A small hydraulic damper rocks between the two walls of a hip joint's housing, on one of these at each side. Measured outward from the damper's side face, the damper has a blind bore 7.98 mm in diameter and 4.4 mm deep; the housing wall begins at 0.1 mm and ends at 4.1 mm. The damper fills the space between the walls, so the part has to come in from outside, through a 10 mm bore in the wall. A bronze bush with a 6.04 mm bore is then pressed into that bore. The damper's 2.5 kN is shared by both sides, reverses with each step, and must not work the part loose. Clinics need to get it out again for service. Yearly need: 400.

Half of 2.5 kN, 1,250 N, crosses from damper to housing over a very short length. I turn a stepped pin: an 8.01 mm seat pressed 4.4 mm into the damper, and a 5.98 mm journal 4 mm long. The larger end still passes the 10 mm bore. Once the bush is in, its face stands in front of the pin's shoulder, so the pin can't creep out.

About 3.2 mm of full journal bears in the bush: 1,250/(5.98 × 3.2) = 65 MPa, which is high enough to want a hard, smooth surface. So the pin is 420 stainless, hardened to 50 HRC, with seat and journal ground in one holding to keep them in line. An M3 thread runs right through for a puller. Even with that hole the journal's root sees only about 130 MPa in bending.

CAD program (FreeCAD, mm):

```python
"""Trunnion pin."""

import FreeCAD as App
import Part
from FreeCAD import Vector

TRUNNION_SEAT_R, TRUNNION_R, TRUNNION_DEPTH = 4.004, 2.99, 4.4
TRUNNION_PIN = [(1.5, -TRUNNION_DEPTH), (3.7, -TRUNNION_DEPTH), (TRUNNION_SEAT_R, 0.4 - TRUNNION_DEPTH), (TRUNNION_SEAT_R, 0), (TRUNNION_R, 0), (TRUNNION_R, 3.6), (2.7, 4), (1.5, 4)]


def turned(profile):
    points = [Vector(r, 0, z) for r, z in profile]
    face = Part.Face(Part.makePolygon(points + points[:1]))
    return face.revolve(Vector(0, 0, 0), Vector(0, 0, 1), 360)


profile = TRUNNION_PIN

result = turned(profile)
Part.show(result)
```
